Design the lid of a small steering servo, which also mounts it in the car; we need 200,000 a year. Take heights from its seam and x from the output axis. It closes a case of 28 x 13.5 mm centred on x = 7, held by four 1.4 mm thread-forming screws on 24.6 x 10 that reach 3.3 mm past the seam. Lips on the case locate the lid: they rise into it by 3 mm at the output end and 1.2 mm at the far end, 1.15 mm inside the case's outline and 1.85 mm from the screw axes.

It supports a 4 x 5 x 2 bush at 8.3 to 10.3 on the output axis, and the tops of two 1.2 mm pins: x = 7.2, ending at 10.25, and x = 13.95, ending at 6.1. Wheels about 11 mm across turn below 7.6, 4.6 and 2.8 on those three axes; the gears on the pins end at 7.6 and 4.8. A nub on the output wheel, 40° wide, at radius 3.7 to 5.5 and up to 8.95 high, must be stopped 90° each side of -x at 183 N mm. The arm turns from 11.1 up. The chassis fixings are 34.6 apart and need 4.3 mm holes, open outward through 2.4 mm slots.

Bush, both pins and the stops must line up with each other, so one core of an injection mould forms all their seats. The material is ABS.

The roof follows the gears: tall over the output and middle pin, lower over the far pin, with walls of about 1 mm. Inside, walls and screw posts clear the case's lips by 0.1 mm, and are hollowed to 11.65 mm round the wheels.

A ring and the roof above it hold the bush over its whole length, 0.04 tight. Two ribs 1.4 mm thick tie this ring to the side walls and serve as the travel stops. At 183 N mm the nub presses with 183 / 4.6 = 40 N on 1.8 x 0.95 mm, or 23 MPa, which ABS bears. The pin sockets are a push fit, and their bosses leave the gears 0.3 mm of end play.

The ears are 1.7 mm thick and as wide as the case. The screw holes are cored at 1.15 mm for the thread.

The model, in build123d:

```python
"""Top cover. Its seam lies at z = 19.6 and the output axis at x = -7; x = 0 is the middle of the case."""

import math
from build123d import *

CASE_L, CASE_W, CASE_R = 28, 13.5, 0.8  # at the upper seam
UPPER_SEAM = 19.6
LOW_END = 25.1
SHOULDER = 27.1
TOP = 30
WALL = 1.05
DRAFT, STEEP_DRAFT = 0.5, 10  # on walls, and on low details
EDGE_R = 0.2
ROOT_R = 0.3  # inside corners
BUSH_PRESS = 0.04
END_PLAY, PASSING = 0.3, 0.5  # over each stack of gears, and where a gear that lifts closes the gap
LEAD_IN = 0.3
OUTPUT_X, MIDDLE_X, FAR_X = -7, 0.2, 6.95
TOP_CHAMFER, DOME_R, DOME_BLEND = 0.65, 4.1, 0.3
PIP_D, PIP_H, PIP_BLEND = 2.7, 0.7, 0.4
COLLAR_D, COLLAR_H, COLLAR_BLEND = 9, 0.4, 0.3
COLLAR_BORE_D = 4.4
PANEL_X0, PANEL_X1, PANEL_W, PANEL_R = 4.6, 12.2, 11.8, 0.3
PANEL_SLANT, PANEL_FLARE = 0.8, 0.2  # run of its end and of its sides
PANEL_RIM, LABEL_DEPTH = 0.5, 0.4
DIMPLE_D, DIMPLE_FLOOR_D, DIMPLE_DEPTH, DIMPLE_PIP_D, DIMPLE_PIP_H = 2, 1, 0.4, 0.6, 0.15
EAR_SPAN, EAR_T, EAR_R = 40.4, 1.7, 1
EAR_PITCH, EAR_HOLE_D, EAR_SLOT = 34.6, 4.3, 2.4
ROOF = SHOULDER - LABEL_DEPTH - WALL
SOCKET_BOSS_D = 3
WHEEL_ROOM_D = 11.65
THIN_WALL = 0.95
SCREW_PITCH_X, SCREW_PITCH_Y = 24.6, 10
CASE_PILOT_D = 1.15
PILOT_SKIN = 1.4
POST_R = 1.75
HUB_Z = 31.2
PIN_D, LONG_PIN_L, SHORT_PIN_L, PIN_PLAY = 1.2, 12, 5.3, 0.15
WHEEL_3_H = 1.3
WHEEL_4_H = 2.5
DISH_WEB = 0.6
HOOD_TOP = 21.8
LONG_PIN_Z, SHORT_PIN_Z = 17.85, 20.4
GEAR_3_Z = HOOD_TOP + DISH_WEB + PASSING
OUTPUT_Z = GEAR_3_Z + WHEEL_3_H + PASSING
GEAR_2_TOP, WHEEL_4_TOP = OUTPUT_Z - END_PLAY, OUTPUT_Z + WHEEL_4_H
BUSH_D = 5
BUSH_L = 2
STOP_GAP = 0.4
TRAVEL = 90
NUB_HALF_ANGLE = 20
STOP_T = 1.4
STOP_Z = WHEEL_4_TOP + STOP_GAP
BUSH_Z = STOP_Z + LEAD_IN
BELOW = (Align.CENTER, Align.CENTER, Align.MAX)
ABOVE = (Align.CENTER, Align.CENTER, Align.MIN)


def level(z):
    return Plane.XY.offset(z)


def lean(height, draft=DRAFT):
    """How far a drafted wall moves over that height."""
    return height * math.tan(math.radians(draft))


def extrude_drafted(amount, angle=DRAFT, blend=0, mode=Mode.ADD):
    """Extrudes the last level sketch up or down, so that it narrows on its way; blend rounds the far end."""
    prism = extrude(amount=amount, dir=(0, 0, 1), mode=Mode.PRIVATE)
    start = prism.faces().sort_by(Axis.Z)[0 if amount > 0 else -1].center()
    neutral = Plane(start, z_dir=(0, 0, amount))
    solids = [s.draft(s.faces().filter_by(lambda f: abs(f.normal_at().Z) < 0.01), neutral, angle) for s in prism.solids()]
    if blend:
        solids = [s.fillet(blend, flat_edges(s, start.Z + amount)) for s in solids]
    return add(solids, mode=mode)


def outline(inset, radius=CASE_R):
    """The case's outline at the upper seam, moved inward by inset."""
    with BuildSketch() as plan:
        RectangleRounded(CASE_L - 2 * inset, CASE_W - 2 * inset, radius)
    return plan.sketch


def corners(radius):
    """The four corners of the case, each rounded about its screw."""
    reach = 2
    with BuildSketch() as plan:
        with GridLocations(SCREW_PITCH_X + 2 * reach, SCREW_PITCH_Y + 2 * reach, 2, 2):
            RectangleRounded(2 * (radius + reach), 2 * (radius + reach), radius)
    return plan.sketch


def room(inset=WALL, post=POST_R):
    """The room inside the walls, between the four screw posts."""
    with BuildSketch() as plan:
        add(outline(inset))
        add(corners(post), mode=Mode.SUBTRACT)
    return plan.sketch


def cut_lead_in(x, z, diameter, way, size=LEAD_IN, slope=45):
    """Countersinks the mouth of a bore, which runs up (way = 1) or down (-1) from z."""
    mouth = diameter / 2 + size
    with BuildPart(Plane((x, 0, z), z_dir=(0, 0, way))) as sink:
        Cone(mouth, 0, lean(mouth, slope), align=ABOVE)
    add(sink.part, mode=Mode.SUBTRACT)


def flat_edges(part, z):
    return part.edges().filter_by(Plane.XY).filter_by_position(Axis.Z, z - 0.001, z + 0.001)


label_floor = SHOULDER - LABEL_DEPTH
with BuildPart() as cover:
    # Low part, whose shoulders fall toward the end
    with BuildSketch(level(UPPER_SEAM)):
        add(outline(0))
    extrude_drafted(SHOULDER - UPPER_SEAM)
    with BuildSketch(Plane.XZ) as slope:
        Polygon((PANEL_X0, SHOULDER), (CASE_L / 2, LOW_END), (CASE_L / 2, TOP), (PANEL_X0, TOP), align=None)
    extrude(amount=CASE_W, both=True, mode=Mode.SUBTRACT)
    shoulders = cover.faces().filter_by(lambda face: face.normal_at().Z > 0.9)
    crease = shoulders.edges().filter_by_position(Axis.X, PANEL_X0 - 0.01, PANEL_X0 + 0.01)
    fillet([edge for edge in shoulders.edges() if edge not in crease], EDGE_R)

    # Level panel between the shoulders, with its label recess and dimple
    with BuildSketch(level(LOW_END)):
        with Locations((PANEL_X0, 0)):
            RectangleRounded(PANEL_X1 + PANEL_SLANT - PANEL_X0, PANEL_W + 2 * PANEL_FLARE, PANEL_R, align=(Align.MIN, Align.CENTER))
    with BuildSketch(level(SHOULDER)):
        with Locations((PANEL_X0 - PANEL_RIM, 0)):
            RectangleRounded(PANEL_X1 - PANEL_X0 + PANEL_RIM, PANEL_W, PANEL_R, align=(Align.MIN, Align.CENTER))
    panel = loft(ruled=True, mode=Mode.PRIVATE)
    add(panel.fillet(EDGE_R, flat_edges(panel, SHOULDER)))
    with BuildSketch(level(SHOULDER)):
        with Locations((PANEL_X0, 0)):
            RectangleRounded(PANEL_X1 - PANEL_X0 - PANEL_RIM, PANEL_W - 2 * PANEL_RIM, PANEL_R, align=(Align.MIN, Align.CENTER))
    extrude_drafted(-LABEL_DEPTH, STEEP_DRAFT, mode=Mode.SUBTRACT)
    with Locations((FAR_X, 0, label_floor)):
        Cone(DIMPLE_FLOOR_D / 2, DIMPLE_D / 2, DIMPLE_DEPTH, align=BELOW, mode=Mode.SUBTRACT)
    with Locations((FAR_X, 0, label_floor - DIMPLE_DEPTH)):
        Cone(DIMPLE_PIP_D / 2, DIMPLE_PIP_D / 2 - DIMPLE_PIP_H, DIMPLE_PIP_H, align=ABOVE)

    # Tall end and dome, under one chamfer
    with BuildSketch(level(UPPER_SEAM)) as tall:
        with Locations((-CASE_L / 2, 0)):
            RectangleRounded(CASE_L / 2 + MIDDLE_X + lean(TOP - UPPER_SEAM), CASE_W, CASE_R, align=(Align.MIN, Align.CENTER))
        with Locations((MIDDLE_X, 0)):
            Circle(DOME_R + lean(TOP - UPPER_SEAM))
        fillet(tall.vertices().filter_by(lambda v: v.X > MIDDLE_X and 1 < abs(v.Y) < DOME_R + 0.5), DOME_BLEND)
    extrude_drafted(TOP - UPPER_SEAM)
    chamfer(flat_edges(cover, TOP), TOP_CHAMFER)
    with BuildSketch(Plane.XZ):
        with Locations((MIDDLE_X + DOME_R + EDGE_R, SHOULDER + EDGE_R)):
            Rectangle(2 * EDGE_R, 2 * EDGE_R, align=Align.MAX)
            Circle(EDGE_R, mode=Mode.SUBTRACT)
    revolve(axis=Axis((MIDDLE_X, 0, 0), (0, 0, 1)))

    # Pip over the middle pin, and collar round the output
    for x, diameter, height, blend in ((MIDDLE_X, PIP_D, PIP_H, PIP_BLEND), (OUTPUT_X, COLLAR_D, COLLAR_H, COLLAR_BLEND)):
        with BuildSketch(level(TOP)):
            with Locations((x, 0)):
                Circle(diameter / 2)
        extrude_drafted(height, STEEP_DRAFT, blend)

    # Slotted ears
    with BuildSketch(level(UPPER_SEAM)):
        RectangleRounded(EAR_SPAN, CASE_W, EAR_R)
        with GridLocations(EAR_PITCH, 0, 2, 1):
            Circle(EAR_HOLE_D / 2, mode=Mode.SUBTRACT)
        with GridLocations(EAR_SPAN, 0, 2, 1):
            Rectangle(EAR_SPAN - EAR_PITCH, EAR_SLOT, mode=Mode.SUBTRACT)
    extrude_drafted(EAR_T, blend=EDGE_R)

    # Gear room
    with BuildSketch(level(UPPER_SEAM)):
        add(room())
    low_room = extrude_drafted(ROOF - UPPER_SEAM, mode=Mode.PRIVATE)
    under_slope = extrude(slope.sketch.moved(Location((0, 0, -WALL))), amount=CASE_W, both=True, mode=Mode.PRIVATE)
    add(low_room - under_slope, mode=Mode.SUBTRACT)
    with BuildSketch(level(UPPER_SEAM)):
        with Locations((MIDDLE_X, 0)):
            RectangleRounded(PANEL_X1 - 2 * WALL - MIDDLE_X, PANEL_W - 2 * WALL, WALL, align=(Align.MIN, Align.CENTER))
    extrude_drafted(ROOF - UPPER_SEAM, blend=ROOT_R, mode=Mode.SUBTRACT)
    with BuildSketch(level(UPPER_SEAM)):
        add(room())
        with Locations((MIDDLE_X - WALL, 0)):
            Rectangle(CASE_L, CASE_W, align=(Align.MIN, Align.CENTER), mode=Mode.SUBTRACT)
        with Locations((MIDDLE_X - WALL, 0)):
            SlotCenterToCenter(2 * WALL, 2 * (DOME_R - WALL + lean(TOP - UPPER_SEAM)))
    extrude_drafted(TOP - WALL - UPPER_SEAM, blend=ROOT_R, mode=Mode.SUBTRACT)

    # Walls and screw posts are hollowed round the wheels
    for x, top in ((OUTPUT_X, TOP - WALL), (MIDDLE_X, OUTPUT_Z), (FAR_X, GEAR_3_Z)):
        with Locations((x, 0, UPPER_SEAM)):
            Cone(WHEEL_ROOM_D / 2, WHEEL_ROOM_D / 2 - lean(top - UPPER_SEAM), top - UPPER_SEAM, align=ABOVE, mode=Mode.SUBTRACT)

    # Ring round the bush; the two ribs that tie it to the side walls are the travel stops
    stop_angle = 180 - TRAVEL - NUB_HALF_ANGLE
    with BuildSketch(level(STOP_Z)):
        with Locations((OUTPUT_X, 0)):
            Circle(BUSH_D / 2 + THIN_WALL)
            Rectangle(CASE_W / 2, STOP_T, rotation=stop_angle, align=(Align.MIN, Align.MAX))
            Rectangle(CASE_W / 2, STOP_T, rotation=-stop_angle, align=(Align.MIN, Align.MIN))
    extrude(amount=TOP - WALL - STOP_Z)

    # Plain seat that holds the whole length of the bush, and the output bore
    with Locations((OUTPUT_X, 0, STOP_Z)):
        Cylinder((BUSH_D - BUSH_PRESS) / 2, BUSH_Z + BUSH_L - STOP_Z, align=ABOVE, mode=Mode.SUBTRACT)
        Cylinder(COLLAR_BORE_D / 2, HUB_Z - STOP_Z, align=ABOVE, mode=Mode.SUBTRACT)
    cut_lead_in(OUTPUT_X, STOP_Z, BUSH_D - BUSH_PRESS, 1)

    # Plain upper sockets, a push fit on the gear pins; shallow lead-ins leave them their length
    for x, face, roof, end in ((MIDDLE_X, WHEEL_4_TOP, TOP - WALL, LONG_PIN_Z + LONG_PIN_L), (FAR_X, GEAR_2_TOP, ROOF, SHORT_PIN_Z + SHORT_PIN_L)):
        face += END_PLAY
        with Locations((x, 0, face)):
            Cone(SOCKET_BOSS_D / 2, SOCKET_BOSS_D / 2 + lean(roof - face, 5), roof - face, align=ABOVE)
            Cylinder(PIN_D / 2, end + PIN_PLAY - face, align=ABOVE, mode=Mode.SUBTRACT)
        cut_lead_in(x, face, PIN_D, 1, slope=30)

    # Pilot holes of the case screws, cored up to the roof
    for x, roof in ((-SCREW_PITCH_X / 2, TOP), (SCREW_PITCH_X / 2, LOW_END)):
        depth = roof - PILOT_SKIN - UPPER_SEAM
        with Locations((x, 0, UPPER_SEAM)), GridLocations(0, SCREW_PITCH_Y, 1, 2):
            Cone(CASE_PILOT_D / 2, CASE_PILOT_D / 2 - lean(depth), depth, align=ABOVE, mode=Mode.SUBTRACT)
            Cone(CASE_PILOT_D / 2 + LEAD_IN, 0, CASE_PILOT_D / 2 + LEAD_IN, align=ABOVE, mode=Mode.SUBTRACT)

result = cover.part
```
